Please design the top cover of a small four-armed toy aircraft, 100,000 a year. It closes the lower shell at a level seam, z = 0. The arms lie on the diagonals, with x measured from the middle.

- Outline at the seam: half width about 16.4 at x 28, 11.3 at x 49 and 8.3 at x 95, then a round pod of radius 12.6 about the rotor axis at x 117.4.
- Motor, 8.5 across, at x 107.3. Its end is at z 16.3 and its terminals reach 17.8. It gets hot, and a landing upside down throws it toward the cover with about 1.6 N.
- The lower shell's bearing tower, 6.6 across at its top, stands on the rotor axis up to z 12. Above it a 4.4 mm sleeve turns and comes out through the cover.
- Screws 1.4 x 5 come from below at x 31.5 and 99.6, with heads seated at z 2 and -5.4. The lower shell's sockets for them are 3.35 wide, with floors at z 3.2 and -4.2.
- One more screw goes down at x 125.8 into a boss that ends at z 0.
- A switch at the tail, 28.4 aft of the middle, must be held down at z 0.
- The propellers sweep above z 20.

It is the face of the product in the shop.

The cover has to be light, look good and hold things down. I mould it in ABS, which takes paint well, with a 0.9 mm wall.

Each arm is a half ellipse that starts 1.5 mm beyond the seam, so the rim already has draft. The crown stands 19.5 mm high. A hump of the same height covers each motor and leaves 0.8 mm over the terminals.

A blade in the hump stops 0.2 mm above the motor and takes its 1.6 N. Four more point at the can, and their sloping edges centre its upper end. The sleeve passes a 5.4 mm hole, 0.5 mm clear all round.

Bosses of 3.2 mm enter the lower shell's sockets, so they also locate the arms. The outer screw goes down a well and seats on 1.2 mm of plastic. A rib at the tail ends at z 0 over the switch. Eight small slots in each arm and three in each hump let warm air out.

For the shop, no sink marks may show through the paint. Round pegs and 0.9 mm ribs would meet the 0.9 mm skin 1.1 to 2.4 mm thick and pull it in, so all of them are blades 0.5 mm thick at the skin, with 0.25° of draft a side. The screw bosses meet the skin solid, 3.4 to 3.7 mm thick. They can't be thinned toward the skin, since their round ends would then lock the cover onto the mould's core. For them the ABS carries about 0.5% of blowing agent, which swells their hot middles as they cool, so that they don't pull the skin in. The paint covers the faint streaks it leaves. The covers rest for a day before they are painted, so that leftover gas doesn't blister the paint. Painted first shots must show that no sink is left.

The model, in build123d:

```python
"""Upper shell."""

import copy
import functools
import math
from build123d import *

ROTOR_SQUARE = 166
ROTOR = ROTOR_SQUARE / math.sqrt(2)
ARM_ANGLES = (-45, -135, 135, 45)  # front left, front right, rear right, rear left
WALL = 0.9
BLADE_T, BLADE_DRAFT = 0.5, 0.25  # ribs, so thin at the skin that they leave no sink mark
DRAFT = 0.6
UPPER, LOWER = 1, -1
OVERRUN = 1.5  # each half ellipse starts so far past the seam, which gives the rim its draft
ARM_ROWS = [  # x, half width, height of the upper half ellipse, depth of the lower one
    (-7, 41, 20.8, 20.9), (0, 46, 21, 21), (7, 41, 20.8, 20.9), (14, 30, 20.1, 20.6), (21, 21.4, 18.8, 20),
    (28, 16.5, 17.3, 19.2), (35, 14.1, 15.7, 18.3), (42, 12.6, 14.2, 17.4), (49, 11.4, 12.9, 16.3), (56, 10.5, 11.8, 14.7),
    (63, 9.8, 11, 13), (70, 9.3, 10.3, 11.5), (77, 8.9, 9.7, 10.4), (84, 8.6, 9.3, 9.6), (91, 8.4, 9, 9.1),
    (98, 8.4, 8.8, 8.8), (103, 9.2, 8.7, 8.8), (108, 11.1, 8.6, 8.8), (113, 12.5, 8.5, 8.8), (ROTOR, 12.8, 8.5, 8.8)]
BELLY = -15
SCREW_L = 5
PILOT_D, CLEAR_D, WELL_D = 1.1, 1.6, 3.1
BOSS_D, WELL_BOSS_D = 3.2, 4.9
PILOT_DEPTH = SCREW_L + 0.6  # from the head's seat
SEAT = 1.2  # plastic under a head
SHELL_SCREWS = ((31.5, 2), (99.6, -5.4))  # x, height of the seat
POD_SCREW_R, POD_SCREW_SEAT = 8.4, SEAT
MODULE = 0.3
PINION_TEETH = 11
GEAR_TEETH = 56
MESH_PLAY = 0.04  # added to the centre distance of the gears between motor and rotor
MOTOR = ROTOR - MODULE * (PINION_TEETH + GEAR_TEETH) / 2 - MESH_PLAY
POD_CEILING = -4.6
POD_FLOOR = POD_CEILING + WALL
MOTOR_D = 8.5
MOTOR_L = 20
TOWER_TOP = 12
HUMP_ROWS = [(1.5, 110, 13.4, 7.8), (19.5, 110.2, 11.8, 6.2)]
HUMP_EDGE = 2.4
HUMP_VENTS = (-2.2, 0, 2.2)
SLEEVE_HOLE_D = 5.4
SLIT = 1.0
UPPER_VENTS, UPPER_VENT_Y, UPPER_VENT_L = (85, 88, 91, 94), 4.6, 2.2
SWITCH_Y = 28.4
SWITCH_BODY = (3.8, 8.6, 3.6)


def drafted(sketch, z0, z1, draft=DRAFT, mode=Mode.ADD):
    """Extrudes the sketch from z0 to z1, narrowing by the draft on its way."""
    extrude(sketch.moved(Pos(0, 0, z0)), abs(z1 - z0), dir=(0, 0, math.copysign(1, z1 - z0)), taper=draft, mode=mode)


def peg(at, d, z0, z1, draft=DRAFT, mode=Mode.ADD):
    """A round boss, d across at z0."""
    end = d - 2 * abs(z1 - z0) * math.tan(math.radians(draft))
    with Locations((*at, (z0 + z1) / 2)):
        if draft:
            Cone(*((d / 2, end / 2) if z1 > z0 else (end / 2, d / 2)), abs(z1 - z0), mode=mode)
        else:
            Cylinder(d / 2, abs(z1 - z0), mode=mode)


def pad(at, size, z0, z1, draft=DRAFT, mode=Mode.ADD):
    """A rectangular boss or rib of that size at z0."""
    with BuildSketch() as plan:
        with Locations(at):
            Rectangle(*size)
    drafted(plan.sketch, z0, z1, draft, mode)


bore = functools.partial(peg, mode=Mode.SUBTRACT)


def half_ellipse(start, end, bulge):
    start, end = Vector(start), Vector(end)
    return Bezier(start, start + 2 * Vector(bulge), end + 2 * Vector(bulge), end, weights=[3, 1, 1, 3])


def arm_section(x, half_width, height, side):
    with BuildSketch(Plane.YZ.offset(x)) as section:
        with BuildLine():
            skin = half_ellipse((half_width, -side * OVERRUN), (-half_width, -side * OVERRUN), (0, side * height))
            Line(skin @ 1, skin @ 0)
        make_face()
    return section.sketch


@functools.cache
def arm_body(side, inset=0.0):
    """One arm with its pod, so far inside the skin, mitred to meet its neighbours."""
    sections = []
    for before, (x, half_width, height, depth), after in zip(ARM_ROWS[:1] + ARM_ROWS, ARM_ROWS, ARM_ROWS[1:] + ARM_ROWS[-1:]):
        slant = math.hypot(1, (after[1] - before[1]) / (after[0] - before[0]))
        sections.append(arm_section(x, half_width - inset * slant, (height if side == UPPER else depth) - inset, side))
    with BuildPart() as body:
        loft(sections)
        revolve(split(sections[-1].face(), Plane.XZ, mode=Mode.PRIVATE), Axis((ROTOR, 0, 0), (0, 0, 1)), 180)
        for flank in (1, -1):
            split(bisect_by=Plane((0, 0, 0), z_dir=(1, flank, 0)))
        if side == LOWER:
            split(bisect_by=Plane.XY.offset(BELLY + inset))
    return body.part


def four(arm):
    return [Rot(0, 0, angle) * copy.deepcopy(arm) for angle in ARM_ANGLES]


def trimmed(fittings, side, *bodies):
    """Inner fittings, less what would break through the skin."""
    with BuildPart() as outside:
        pad((ROTOR / 2 + 15, 0), (ROTOR + 10, 60), 0, side * 40, draft=0)
        add([arm_body(side, WALL / 2), *bodies], mode=Mode.SUBTRACT)
    return fittings - outside.part


def hump_body(inset=0.0):
    """The hump over motor and bearing tower."""
    with BuildPart() as hump:
        for z, x, half_length, half_width in HUMP_ROWS:
            with BuildSketch(Plane.XY.offset(z - inset)):
                with BuildLine():
                    for end in (1, -1):
                        half_ellipse((x, end * (inset - half_width)), (x, end * (half_width - inset)), (end * (half_length - inset), 0))
                make_face()
        loft()
        fillet(hump.faces().sort_by(Axis.Z)[-1].edges(), HUMP_EDGE - inset)
    return hump.part


def upper_arm():
    with BuildPart() as fittings:
        for x, seat in SHELL_SCREWS:
            peg((x, 0), BOSS_D, seat + SEAT, HUMP_ROWS[-1][0], -DRAFT)  # solid at the skin, so the ABS carries a blowing agent
        pad((SHELL_SCREWS[1][0] - BOSS_D / 2, 0), (BOSS_D, BLADE_T), 8, 3, BLADE_DRAFT)
        peg((ROTOR + POD_SCREW_R, 0), WELL_BOSS_D, 0, 8, -DRAFT)
        pad((ROTOR + POD_SCREW_R + 3, 0), (2, BLADE_T), 4, 0, BLADE_DRAFT)
        for angle in (60, 120, 240, 300):  # point at the motor
            pad(Pos(MOTOR, 0) * Rot(0, 0, angle) * Pos(MOTOR_D / 2 + 1.2, 0), (4, BLADE_T), HUMP_ROWS[-1][0], POD_FLOOR + MOTOR_L - 2.5, BLADE_DRAFT)
        bore((MOTOR, 0), MOTOR_D + 0.4, POD_FLOOR + MOTOR_L - 2.5, HUMP_ROWS[-1][0], 4)  # slopes their edges, which centre its upper end
    with BuildPart() as arm:
        add(arm_body(UPPER))
        add(hump_body())
        add([arm_body(UPPER, WALL), hump_body(WALL)], mode=Mode.SUBTRACT)
        split(bisect_by=Plane.XY)
        add(trimmed(fittings.part, UPPER, hump_body(WALL / 2)))
        pad((MOTOR, 0), (BLADE_T, 3), HUMP_ROWS[-1][0] - WALL / 2, POD_FLOOR + MOTOR_L + 0.2, BLADE_DRAFT)  # holds the motor down
        for x, seat in SHELL_SCREWS:
            bore((x, 0), PILOT_D, seat + SEAT, seat + PILOT_DEPTH, 0)
        bore((ROTOR + POD_SCREW_R, 0), WELL_D, POD_SCREW_SEAT, 9, -DRAFT)
        bore((ROTOR + POD_SCREW_R, 0), CLEAR_D, 0, POD_SCREW_SEAT, 0)
        bore((ROTOR, 0), SLEEVE_HOLE_D, TOWER_TOP, HUMP_ROWS[-1][0] + 1, 0)
        with BuildSketch(Plane.XY.offset(1)):
            with Locations(*[(x, flank * UPPER_VENT_Y) for x in UPPER_VENTS for flank in (1, -1)]):
                SlotOverall(UPPER_VENT_L, SLIT + 0.2, rotation=90)
        extrude(amount=10, mode=Mode.SUBTRACT)
        with BuildSketch(Plane.XY.offset(TOWER_TOP)):
            with Locations(*[(MOTOR + 3.8, y) for y in HUMP_VENTS]):
                SlotOverall(3.6, SLIT)
        extrude(amount=10, mode=Mode.SUBTRACT)
    return arm.part


with BuildPart() as rib:  # holds the switch down
    pad((0, SWITCH_Y), (BLADE_T, SWITCH_BODY[2] + 1), 11, 0, BLADE_DRAFT)
    add(four(arm_body(UPPER, WALL / 2)), mode=Mode.INTERSECT)
with BuildPart() as shell:
    add(four(upper_arm()))
    add(rib.part)

result = shell.part
```
